- Holds a robot's welding torch neck in its holder, so that a worn neck can be changed with one spanner.
- Datum: the end of the holder's plastic nose, z = 0; z runs toward the torch tip.
- The nose has an M26 x 1.5 outside thread, 14 mm long, that ends at a shoulder at z = -14.
- An insulating bush sits on the neck: a flange of 24 mm diameter from z 1 to 5, then a sleeve of 19 mm diameter to z = 20. Pushing its flange toward the nose presses the neck's current-carrying cone home.
- Push needed: about 2 kN.
- The part is slipped on over the neck, a 16 mm tube bent to 240 mm radius.
- It carries no current. It gets hot, and spatter flies at it.
- 1,500 a year.

A union nut fits the task: it turns while the neck stays put. Its M26 x 1.5 thread starts 0.5 mm clear of the nose's shoulder and grips 13.5 mm of the nose. That spreads 2 kN to under 4 MPa in the plastic thread.

A step inside, from 24.5 to 19.1 mm, bears on the bush's flange with about 16 MPa, chamfers taken off. The 19.1 mm bore runs on over the sleeve. It also lets the nut travel along the bent neck: over its 33.5 mm length the bend departs from straight by 33.5² / (8 x 240) = 0.6 mm, and there is 1.5 mm of room all round.

The outside is 30 mm, which leaves 2 mm of wall over the thread and 11 MPa under the full push. Two flats take a 27 mm spanner, and the front tapers to 24 mm.

C360 brass turns and taps quickly from bar. Nickel plating helps spatter to come off.

CAD program (build123d, mm):

```python
"""Neck socket. The end of the holder's nose lies at z = 6 here, so every z is 6 mm more than from the brief's datum."""

from collections import namedtuple
from math import radians, sin, tan
from build123d import *

def both(size):
    return -size, size


def rect(u0, u1, v0, v1, r=0):
    return [(u0, v0, r), (u1, v0, r), (u1, v1, r), (u0, v1, r)]


def flats(size, floor, top):
    """Two spanner flats, open toward +z."""
    return [Pocket("spanner flat", "+Z", rect(s * size / 2, s * (size / 2 + 12), -14, 14, 4.5), floor, top) for s in both(1)]


def stepped(start, outside, bores=(), edge=0.3):
    """Half section (r, z) of a turned piece from steps (d, up to z) or tapers (d, d, up to z); square edges get a lead-in chamfer."""
    def side(steps):
        points, z = [], start
        for *d, to in steps:
            points += [p for p in ((d[0] / 2, z), (d[-1] / 2, to)) if p not in points]
            z = to
        return points

    corners, out = side(outside) + side(bores or [(0, outside[-1][-1])])[::-1], []
    for before, p, after in zip(corners[-1:] + corners, corners, corners[1:] + corners[:1]):
        a, b = Vector(before) - Vector(p), Vector(after) - Vector(p)
        if edge and p[0] and b.cross(a).Z > 0.99 * a.length * b.length:
            size = min(edge, 0.4 * a.length, 0.4 * b.length)
            out += [tuple(Vector(p) + v.normalized() * size)[:2] for v in (a, b)]
        else:
            out.append(p)
    return out


Bore = namedtuple("Bore", "name way at d floor top fit frame", defaults=(False, Pos()))
Pocket = namedtuple("Pocket", "name way corners floor top frame", defaults=(Pos(),))
PITCH = {3: 0.5, 4: 0.7, 5: 0.8, 6: 1, 8: 1.25, 10: 1.5}
TAP_DRILL = {3: 2.5, 4: 3.3, 5: 4.2, 6: 5, 8: 6.8, 10: 8.5}
TAP_RUN_OUT = 3  # pitches of drilled hole under a blind thread
LEAD_IN = 0.5  # chamfer at the mouth of each seat
BUSH_SHOULDER = (7, 11)
SOCKET_THREAD = 26
SOCKET_ENDS = (-7.5, 26)
NECK_SOCKET = stepped(SOCKET_ENDS[0], [(30, 18), (30, 24, SOCKET_ENDS[1])], [(SOCKET_THREAD, BUSH_SHOULDER[0]), (SOCKET_THREAD - 1.5, BUSH_SHOULDER[1]), (19.1, SOCKET_ENDS[1])])
SOCKET_FLATS = flats(27, 13, SOCKET_ENDS[1])
WAYS = {"+X": Vector(1, 0, 0), "-X": Vector(-1, 0, 0), "+Y": Vector(0, 1, 0), "-Y": Vector(0, -1, 0), "+Z": Vector(0, 0, 1), "-Z": Vector(0, 0, -1)}
CUT = Mode.SUBTRACT


def across(axis, level):
    """The sketch plane across an axis."""
    return {"X": Plane.YZ.offset(level), "Y": Plane.XZ.offset(-level), "Z": Plane.XY.offset(level)}[axis[-1]]


def at(way, point, level):
    """The place at a point of such a plane whose z looks along way."""
    return Plane(across(way, level).from_local_coords(tuple(point)), WAYS["+Y" if way[1] == "X" else "+X"], WAYS[way]).location


def closed(arcs):
    """A face bounded by arcs (start, middle, end) or sharp corners, and the lines between them."""
    edges = []
    for arc, following in zip(arcs, arcs[1:] + arcs[:1]):
        if (arc[0] - arc[2]).length > 1e-6:
            edges.append(Edge.make_three_point_arc(*arc))
        if (arc[2] - following[0]).length > 1e-6:
            edges.append(Edge.make_line(arc[2], following[0]))
    return Face(Wire(edges))


def outline(corners):
    """A polygon through corners (u, v), rounded where a radius follows."""
    if sum(a[0] * b[1] - a[1] * b[0] for a, b in zip(corners, corners[1:] + corners[:1])) < 0:
        corners = corners[::-1]
    arcs = []
    for before, corner, after in zip(corners[-1:] + corners, corners, corners[1:] + corners[:1]):
        p, r = Vector(corner[:2]), sum(corner[2:])
        a, b = ((Vector(q[:2]) - p).normalized() for q in (before, after))
        half = radians(a.get_angle(b)) / 2
        arcs.append((p + a * (r / tan(half)), p + (a + b).normalized() * (r / sin(half) - r), p + b * (r / tan(half))) if r else (p, p, p))
    return closed(arcs)


def pad(axis, sketch, start, end, taper=0, edge=0, mode=Mode.ADD, frame=Pos()):
    """Extrudes a sketch along an axis from one level to another, with draft, and rounds its far edge."""
    way = WAYS["+" + axis[-1]] * (1 if end > start else -1)
    with BuildPart(mode=Mode.PRIVATE) as feature:
        extrude(across(axis, start) * sketch, abs(end - start), dir=way)
        if taper:
            draft([f for f in feature.faces() if abs(f.normal_at().dot(way)) < 0.5], Plane(across(axis, start).origin, z_dir=way), taper)
        if edge:
            fillet(feature.faces().sort_by(Axis((0, 0, 0), way))[-1].edges(), edge)
    add(frame * feature.part, mode=mode)


def turned(section, place=Pos(), mode=Mode.ADD):
    """Revolves a half section (r, z) about the z of a place."""
    revolve(place * (Plane.XZ * outline(section)), Axis.Z.located(place), mode=mode)


def machine(cuts):
    """Cuts bores, pockets and holes."""
    for cut in cuts:
        if isinstance(cut, Pocket):
            pad(cut.way, outline(cut.corners), cut.floor, cut.top, mode=CUT, frame=cut.frame)
        elif isinstance(cut, Bore):
            r, h = cut.d / 2, abs(cut.top - cut.floor)
            mouth = [(r, h - LEAD_IN), (r + LEAD_IN, h)] if cut.fit else [(r, h)]
            turned([(0, 0), (r, 0), *mouth, (0, h)], cut.frame * at(cut.way, cut.at, cut.floor), CUT)
        else:
            steps = [(cut.d, -cut.depth)]
            if cut.kind == "tap":
                steps.append((TAP_DRILL[cut.d], -cut.depth - TAP_RUN_OUT * PITCH[cut.d]))
            if cut.kind == "pointed":
                steps.append((cut.d, 0.2, -cut.depth - 0.3 * cut.d))
            if cut.kind == "ream":
                steps.append((round(cut.d) - 0.2, -cut.depth - 1))
            hole = Solid.revolve(Plane.XZ * outline(stepped(0, steps, edge=0)), 360, Axis.Z)
            add([cut.frame * at(cut.way, p, cut.top) * hole for p in cut.points], mode=CUT)


section = NECK_SOCKET
cuts = SOCKET_FLATS

with BuildPart() as piece:
    with BuildSketch(Plane.XZ):
        Polygon(*section, align=None)
    revolve(axis=Axis.Z)
    machine(cuts)

result = piece.part
```
